A coreless motor in a toy quadcopter drives its rotor through one spur stage, and we need the small gear. Distances count from the motor's front face.

The motor's shaft is 1.0 mm thick and 5.0 mm long. The mating wheel is acetal: 56 teeth, module 0.3, pressure angle 20 degrees, profile shift -0.35, centres 9.75 mm apart. Its rim lies 2.1 to 4.6 mm from the face and can float from 1.9 to 5.2 mm. The wheel slides into mesh endways, from the shaft's free end.

On its motor, the gear has to pass a 4.2 mm hole in a plate that ends 1.0 mm from the face. It runs at 32,400 rpm with 0.9 mN m, and sees 1.3 mN m when the rotor is blocked. 800,000 a year.

The centres fix the teeth: 2 × 9.75/0.3 = 65, less 56, leaves 9. So few teeth would be badly undercut, so the profile is shifted outward by 0.35, which thickens their roots. The tip diameter comes to 3.42 mm and passes the 4.2 mm hole.

Tooth force is small, 1.3/1.35 = 1 N with the rotor blocked. That allows a moulded gear, and PA6 runs well on acetal.

The bore is the delicate part, because a plain press fit would stretch the thin ring under the teeth. I make it a hexagon 0.95 mm across flats. The 1 mm shaft crushes the six flats and leaves the corners free, with 0.53 mm of nylon between corner and tooth root. A flared mouth starts the shaft.

It is 3.6 mm long and ends flush with the shaft, so it covers nearly the whole range of the wheel's float. The teeth are chamfered at the free end, where the wheel slides in.

CAD program (CadQuery, mm):

```python
"""Pinion. Its free end is z = 0, 5.0 mm from the motor's front face, and +z points to the motor."""

import math
import cadquery as cq

MODULE = 0.3
PINION_TEETH = 9
SHIFT, BACKLASH, PRESSURE_ANGLE, PINION_ADDENDUM = 0.35, 0.09, 20, 0.85
PINION_L = 3.6
PINION_BORE = 0.95
TOOTH_LEAD = 0.4  # chamfer on the ends of the teeth that slide into mesh


def slope(degrees):
    return math.tan(math.radians(degrees))


def post(d, z0, z1, draft):
    """A round pin or hole that is d across at z0 and widens by its draft toward z1."""
    height = z1 - z0
    return cq.Workplane(obj=cq.Solid.makeCone(d / 2, d / 2 + height * slope(draft), height, cq.Vector(0, 0, z0)))


def gear_outline(teeth, shift, addendum):
    """Involute teeth, each thinned by half the backlash; one tooth points along +x."""
    alpha, pitch_r = math.radians(PRESSURE_ANGLE), MODULE * teeth / 2
    base, tip, root = pitch_r * math.cos(alpha), pitch_r + MODULE * (addendum + shift), pitch_r - MODULE * (1.25 - shift)

    def involute(r):
        a = math.acos(min(base / r, 1))
        return math.tan(a) - a

    half = (MODULE * (math.pi / 2 + 2 * shift * math.tan(alpha)) - BACKLASH / 2) / (2 * pitch_r) + involute(pitch_r)

    def spot(r, k, side):
        angle = 2 * math.pi * k / teeth + side * (half - involute(r))
        return r * math.cos(angle), r * math.sin(angle)

    start = max(base, root)
    middle = (start + tip) / 2
    outline = cq.Workplane("XY").moveTo(*spot(root, 0, -1))
    for k in range(teeth):
        if k:
            outline = outline.lineTo(*spot(root, k, -1))
        if root < base:
            outline = outline.lineTo(*spot(base, k, -1))
        outline = (
            outline.threePointArc(spot(middle, k, -1), spot(tip, k, -1))
            .lineTo(*spot(tip, k, 1))
            .threePointArc(spot(middle, k, 1), spot(start, k, 1))
        )
        if root < base:
            outline = outline.lineTo(*spot(root, k, 1))
    return outline.close()


def tooth_lead(tip_r, z, way):
    """The ring that is cut off the teeth's ends at z; way points into the gear."""
    return (
        cq.Workplane("XZ")
        .polyline([(tip_r - TOOTH_LEAD, z), (tip_r + TOOTH_LEAD, z), (tip_r + TOOTH_LEAD, z + way * 2 * TOOTH_LEAD)])
        .close()
        .revolve(360, (0, 0), (0, 1))
    )


pinion = (
    gear_outline(PINION_TEETH, SHIFT, PINION_ADDENDUM)
    .moveTo(0, 0)
    .polygon(6, PINION_BORE / math.cos(math.pi / 6))  # the motor's 1 mm shaft crushes the flats and hardly stretches the hub
    .extrude(PINION_L)
    .cut(tooth_lead(MODULE * (PINION_TEETH / 2 + SHIFT + PINION_ADDENDUM), 0, 1))
    .cut(post(PINION_BORE - 0.1, PINION_L - 0.3, PINION_L, 40))
)

result = pinion
```
